- In a prosthetic finger, this rod makes the fingertip bend along with the knuckle. It also carries the rubber pad on which a bag's handle hangs.
- Datum: its fixed pivot, a 3 mm axle in a gap 7.4 mm wide, with loose spacers on both sides.
- Moving pivot: 32.7 mm away, a 2 mm pin that is fast in the rod and turns in the fingertip. The fingertip's slot is 1.9 mm wide.
- Bag: 75 N across the rod, toward its back, 14 mm from the datum.
- Fingertip's press: up to 90 N of compression along the rod.
- Sweat and splashes, with no paint that could wear off in the slot.
- Yearly need: 600.

The fingertip's slot decides the thickness. Sheet of 1.5 mm leaves 0.2 mm a side, and a flat rod can be laser cut. Stainless 304 needs no coating. Both holes are drilled and reamed in one jig, because their distance sets the fingertip's angle.

The bag, not the push, sets the outline. With 75 N at 14 mm, the bending moment is 75 x 14 x 18.7 / 32.7 = 600 N mm. A plain 3 mm strip would see about 270 MPa, more than annealed 304 bears without yielding. The rod is therefore 5.1 mm deep from about 11.5 to 17.5 mm, which brings it to about 90 MPa, and tapers to 3 mm toward both ends, where the moment falls.

All the extra depth is on the pad's side, so the back stays straight. The eye's radius is 2.7 mm, which leaves 1.2 mm round the axle. The head's 2 mm leaves 1 mm round the pressed pin.

The part in CadQuery (millimetres):

```python
"""Coupling rod. Deepest under its pad, where a bag's handle lies."""

from math import acos, atan2, cos, dist, sin
import cadquery as cq

MIDDLE_JOINT = (6.7, 32.8)  # from the knuckle axle, on the proximal link
EYE = (6.5, -6.6)  # the coupling rod's fixed pivot, on the knuckle
HEEL_PIN = (-4.5, -7)  # its moving pivot, from the middle joint: that joint turns 1.13 times as far as the knuckle
AXLE_D = 3
PIN_D = 2
SHEET = 1.5
ROD_EYE_R, ROD_HEAD_R, ROD_W, ROD_BELLY = 2.7, 2, 3, (3.6, 11.5, 17.5, 27)


def plus(a, b):
    return a[0] + b[0], a[1] + b[1]


def tangent_point(centre, r, corner, side):
    """Where a line from the corner touches the circle; side 1 is counterclockwise of the corner, -1 clockwise."""
    angle = atan2(corner[1] - centre[1], corner[0] - centre[0]) + side * acos(r / dist(centre, corner))
    return centre[0] + r * cos(angle), centre[1] + r * sin(angle)


ROD_L = dist(EYE, plus(MIDDLE_JOINT, HEEL_PIN))
# x, y, fillet radius
RIGHT = [(ROD_W / 2, 3.5, 2), (ROD_BELLY[0], ROD_BELLY[1], 10), (ROD_BELLY[0], ROD_BELLY[2], 10), (ROD_W / 2, ROD_BELLY[3], 10),
         (ROD_W / 2, ROD_L - 3, 2)]
LEFT = [(-ROD_W / 2, ROD_L - 3, 2), (-ROD_W / 2, 3.5, 2)]

eye_x, eye_y = tangent_point((0, 0), ROD_EYE_R, RIGHT[0][:2], -1)
head_x, head_y = tangent_point((0, ROD_L), ROD_HEAD_R, RIGHT[-1][:2], 1)

rod = (
    cq.Workplane("XY")
    .moveTo(eye_x, eye_y)
    .polyline([c[:2] for c in RIGHT] + [(head_x, head_y)], includeCurrent=True)
    .threePointArc((0, ROD_L + ROD_HEAD_R), (-head_x, head_y))
    .polyline([c[:2] for c in LEFT] + [(-eye_x, eye_y)], includeCurrent=True)
    .threePointArc((0, -ROD_EYE_R), (eye_x, eye_y))
    .close()
    .extrude(SHEET)
)

for x, y, radius in RIGHT + LEFT:
    rod = rod.edges(cq.selectors.NearestToPointSelector((x, y, SHEET / 2))).fillet(radius)

rod = (
    rod.faces(">Z").workplane(origin=(0, 0, SHEET))
    .hole(AXLE_D)
    .pushPoints([(0, ROD_L)])
    .hole(PIN_D)
)

result = rod
```
